The arm of a microscope stand slides and turns on this upright, 468 mm long between the shoulder of its foot and the cap on top. The foot enters the lower end with a spigot 31.08 across and 40 long, to be a press fit; the cap's plug, 31 across and 10 long, enters the upper end; the arm's sleeve and a collar have bores of 37.00, and hand knobs press brass tips against the surface with 1,560 N. A 5 kg head bends it with 46.5 N m, which may lower a point 780 mm out by no more than 2 mm with the sleeve's middle 438 mm above the foot, and a person leaning raises the moment to 140 N m; 1,000 are needed a year, for rooms where they are wiped with ethanol.

Stiffness rules here, not strength. A tube 36.9 outside and 30 inside has a second moment of 51,200 mm⁴. Over 438 mm, 46.5 N m tilts it by 0.0019 rad, which is 1.5 mm at 780.

S355 tube is turned to length and bored, then ground outside and chromed, so that the sleeve runs on a hard, clean surface with 0.1 mm of clearance in its 37.00 bore.

Both ends are bored to 31.00 for 42 mm. That leaves a press fit of 0.08 on the foot's spigot and 2 mm of room beyond it. The ends are alike, so the tube can't be fitted the wrong way up. At these thinner ends 140 N m gives 140,000 / 2,475 mm³ = 57 MPa. Chamfers of 0.5 help the spigot and the sleeve over the edges.

The model, in FreeCAD:

```python
"""Column."""

import FreeCAD as App
import Part
from FreeCAD import Vector

EDGE = 0.5
BASE_T = 20
HEIGHT, COLUMN_D, COLUMN_PLAY = 515, 37, 0.1
COLUMN_BORE, SEAT_D, SEAT_L = 30, 31, 42
FOOT_H = 25
CAP_T = 2
COLUMN_L = HEIGHT - BASE_T - FOOT_H - CAP_T


def rims(part, z):
    """The edges that lie at height z."""
    return [e for e in part.Edges if all(abs(v.Z - z) < 1e-3 for v in e.Vertexes)]


column = Part.makeCylinder((COLUMN_D - COLUMN_PLAY) / 2, COLUMN_L)
column = column.cut(Part.makeCylinder(COLUMN_BORE / 2, COLUMN_L))
for z in (0, COLUMN_L - SEAT_L):
    column = column.cut(Part.makeCylinder(SEAT_D / 2, SEAT_L, Vector(0, 0, z)))
column = column.makeChamfer(EDGE, rims(column, 0) + rims(column, COLUMN_L))

result = column
Part.show(result)
```
